Twelve coils of a small motor end in 24 upright wires, which have to find their holes in a ring-shaped circuit board. This part lies between coils and board, insulates them and leads the wires in. z = 0 is the face on the coils.
- The board lies at z = 2; its holes are 1.5. The wire is 1.13.
- Wires: for teeth at 15° and every 30° from there, at (23.0, 3.45) and (29.38, -6.46), x outward along the tooth.
- It rests on a wall of outer radius 35.5, with three pegs 1.9 across at radius 34.3, at 75°, 225° and 315°.
- Three terminal pins, 1.7 thick, stand 0.8 out of the board at (-26.5, -5), (-26.5, 0), (-26.5, 5), with solder.
- Two sensor wires of 0.7 pass the rim at 180°, radius 32.7.
- A 35 mm bearing passes through the middle.
- Winding near 90 °C, then resin; 5,000 a year.

24 wires can't be threaded one by one at a sensible pace, so every hole is a funnel: 2.8 mm wide at the coils and 1.3 mm at the board. The narrow end centres a 1.13 mm wire in the board's 1.5 mm hole, and the whole ring drops over all the wires at once.

The part is moulded in flame-retardant PA6-GF30, which insulates and stands the winding's heat. It is a flat ring of 71 by 42 mm, 2 mm thick, parted at the face that carries the board. All funnels open toward the other face and the pin pockets toward the board, so the tool needs no slides.

Three open notches of 2.1 mm fit round the pegs. Their uneven spacing lets the ring go on in one position only. A fourth notch passes the sensor wires. Under the terminals are blind pockets 1.2 mm deep, which take pins and solder and leave 0.8 mm of plastic over the coils.

The model, in CadQuery:

```python
"""Lead guide. Insulates the link ring from the end turns, and gathers each coil end into its hole through a funnel."""

import math
import cadquery as cq

SLOTS = 12
HALF_SLOT = 180 / SLOTS
WALL_R = 35.5
PEG_ANGLES = (75, 225, 315)
PEG_R = 34.3
NOTCH_D = 2.1
GUIDE_T, GUIDE_BORE, FUNNEL_D, FUNNEL_THROAT, PIN_POCKET_D, PIN_POCKET = 2, 42, 2.8, 1.3, 4, 1.2
WIRE_PITCH = 1.16
COIL_X = 32.28
COIL_Y = 3.45
LAYERS = (9, 7, 6, 3)  # places in each layer, the first and the last on one side only: 24 turns
SENSOR_NOTCH_R = 33.2
PHASE_X = -26.5
PHASE_PITCH = 5


def turned(point, angle):
    c, s = math.cos(math.radians(angle)), math.sin(math.radians(angle))
    return point[0] * c - point[1] * s, point[0] * s + point[1] * c


def coil_runs():
    """Where the wire runs along its tooth, in winding order: each layer lies in the grooves of the one below, and runs the other way."""
    places = []
    for layer, count in enumerate(LAYERS):
        row = [(COIL_X - (k + layer % 2 / 2) * WIRE_PITCH, COIL_Y + layer * WIRE_PITCH * 3 ** 0.5 / 2) for k in range(count)]
        places += row if layer % 2 else row[::-1]
    return [(x, side * y) for x, y in places for side in (-1, 1)][1:-1]


def coil_leads():
    """Where each coil's start and end pass through the link ring."""
    return [[turned(coil_runs()[end], HALF_SLOT * (2 * k + 1)) for end in (0, -1)] for k in range(SLOTS)]


PHASE_PADS = [(PHASE_X, k * PHASE_PITCH) for k in (-1, 0, 1)]


def notched_ring(outside, bore, thickness):
    """With a notch in its rim for each peg, and one for the sensor's leads."""
    ring = cq.Workplane("XY").circle(outside / 2).circle(bore / 2).extrude(thickness)
    for radius, angle in (*[(PEG_R, angle) for angle in PEG_ANGLES], (SENSOR_NOTCH_R, 180)):
        notch = cq.Workplane("XY").center(radius + 2, 0).slot2D(4 + NOTCH_D, NOTCH_D).extrude(thickness)
        ring = ring.cut(notch.rotate((0, 0, 0), (0, 0, 1), angle))
    return ring


funnel = (
    cq.Workplane("XZ")
    .polyline([(0, 0), (FUNNEL_D / 2, 0), (FUNNEL_THROAT / 2 + 0.02, GUIDE_T - 0.5), (FUNNEL_THROAT / 2, GUIDE_T), (0, GUIDE_T)])
    .close()
    .revolve(360, (0, 0, 0), (0, 1, 0))
    .val()
)
funnels = (
    cq.Workplane("XY")
    .pushPoints([lead for coil in coil_leads() for lead in coil])
    .eachpoint(lambda loc: funnel.moved(loc))
)

# blind pockets take the terminals' pins and solder
pocket = cq.Solid.makeCone(PIN_POCKET_D / 2 - 0.6, PIN_POCKET_D / 2, PIN_POCKET)
pockets = (
    cq.Workplane("XY", origin=(0, 0, GUIDE_T - PIN_POCKET))
    .pushPoints(PHASE_PADS)
    .eachpoint(lambda loc: pocket.moved(loc), useLocalCoordinates=True)
)

result = notched_ring(2 * WALL_R, GUIDE_BORE, GUIDE_T).cut(funnels).cut(pockets)
```
